- A gripper's sprung centring cone slides up when it meets a pod. This piece sits on the cone's stem, stops it from dropping out, and tells two inductive sensors where it is.
- Datum: the gripper plate's top, on the stem's axis. The plate's hole is 10.
- Stem: acetal, 9.9 across, cross-drilled for a 3 mm pin, 4 above the datum when the cone is down.
- Travel: 0 empty, 5 with a pod hanging, 11 resting on a pod.
- Lower sensor: 7 high on the plate, starts 10 from the axis; its sensing spot is 14 from the axis.
- Upper sensor: looks down from 22, its spot also 14 out.
- Both have a range of 2.5 and must stay silent with a pod hanging.
- Room: a hole 40 across round the axis.
- Spring force 3 to 7 N. 300 a year.

The sensors decide the material. Inductive types see magnetic steel best, so I turn the collar from stainless 430, which is magnetic and needs no coating in clean air.

It is a neck with a thin flange. The neck, 14 mm across and 8 mm high, passes the lower sensor's end with 3 mm to spare and holds the cross pin, which is pressed in at half its height. The flange is 36 mm across, so it covers both sensing spots and clears the 40 mm hole by 2 mm all round.

The heights follow from the travel. With the cone down, the flange is 1 mm over the lower sensor. At 11 mm its top, 10 mm above the collar's foot, is 1 mm under the upper one. With a pod hanging it is 6 and 7 mm away from them, well outside their range.

The model, in CadQuery:

```python
"""Cone collar. Pinned to the cone's stem. Its flange stands 1 over one sensor when the gripper is empty, and 1 under the other when the gripper rests on a pod.
With a pod hanging in the chucks it is 6 and 7 from them, and their range is 2.5. The chucks open only while one of the two gives a signal."""

import cadquery as cq

PIN_PRESS = 0.02
SENSOR_H = 7
SENSOR_GAP = 1
CONE_STEM = 10
CONE_NECK_D, CONE_NECK_H, CONE_COLLAR_D, CONE_COLLAR_H, CONE_PIN = 14, SENSOR_H + SENSOR_GAP, 36, 10, 3
CONE_PIN_Z = CONE_NECK_H / 2
LEAD = 0.2

neck = (
    cq.Workplane("XY")
    .circle(CONE_NECK_D / 2)
    .extrude(CONE_NECK_H)
    .faces("<Z")
    .edges()
    .chamfer(LEAD)
)

collar = (
    cq.Workplane("XY")
    .workplane(offset=CONE_NECK_H)
    .circle(CONE_COLLAR_D / 2)
    .extrude(CONE_COLLAR_H - CONE_NECK_H)
    .faces(">Z")
    .edges()
    .chamfer(LEAD)
)

stem = cq.Workplane("XY").circle(CONE_STEM / 2).extrude(CONE_COLLAR_H)

pin = (
    cq.Workplane("YZ")
    .center(0, CONE_PIN_Z)
    .circle((CONE_PIN - PIN_PRESS) / 2)
    .extrude(CONE_NECK_D, both=True)
)

result = neck.union(collar).cut(stem).cut(pin)
```
